- Two of these carry the wet rotor of a heating pump, one at each end of the motor. One shape should serve both places.
- Shaft: alumina, 11.96 mm across, at 3,300 rpm. Wanted play: 0.03 to 0.08 mm.
- Measure from the floor of each seat.
- Front seat: a socket drawn in stainless 304, 21.96 mm inside, with a corner radius of 2.45 mm at the floor. A graphite thrust ring, 22 mm outside and 12.5 mm inside, runs on the bearing's far end at 14 mm and presses with about 80 N.
- Rear seat: bored in stainless 430, 22.00 mm. A rotating sleeve comes no nearer than 15.5 mm.
- The rotor weighs under 1 kg.
- The only lubricant is the pumped water, at 2 to 110 °C.
- 200,000 a year.

Water is a poor lubricant, so I want a hard surface that dirt can't score: alumina, like the shaft. The bore is 12.00 mm, which gives 0.04 mm of play before pressing. The seats squeeze the bore by 0.005 to 0.007 mm, so about 0.033 mm is left, just inside the wanted range.

The outside is 22.04 mm, 0.08 mm tight in the drawn socket and 0.04 mm in the bored seat. Heated by 90 °C, the 304 socket outgrows the ceramic by about 0.02 mm and the 430 seat by 0.007 mm, so both still grip. The ceramic stays in compression, where it is strong.

At 14 mm long, its plain end meets the thrust ring with the full face. The other end has a 3 mm chamfer. It leads the bearing in and clears the drawn socket's corner radius of 2.45 mm: the chamfer's inner edge is 8.02 mm from the axis, and the socket's floor is flat out to 8.53 mm, so the bearing sits on the floor. A chamfer of 1.6 mm would lead it in too, but its outer edge would run into the curve 0.85 mm before the floor. To bring the plain end down to 14 mm, that ceramic edge would have to be forced 0.19 mm into the steel all round, and could chip.

It is pressed and fired, then diamond ground on bore, outside and ends.

CAD program (CadQuery, mm):

```python
"""Bearing."""

import cadquery as cq

PRESS = 0.04  # interference in the bored seat; twice this in the drawn socket
SHAFT_D = 12
BEARING_D = 22
BEARING_L = 14

stock = 0

bore, outside, top, lead = SHAFT_D / 2 - stock, (BEARING_D + PRESS) / 2 + stock, BEARING_L + stock, 3 + 2 * stock  # the lead clears the drawn socket's corner radius of 2.45

result = (
    cq.Workplane("XZ")
    .polyline([(bore, -stock), (outside - lead, -stock), (outside, lead - stock), (outside, top), (bore, top)])
    .close()
    .revolve(360, (0, 0, 0), (0, 1, 0))
)
```
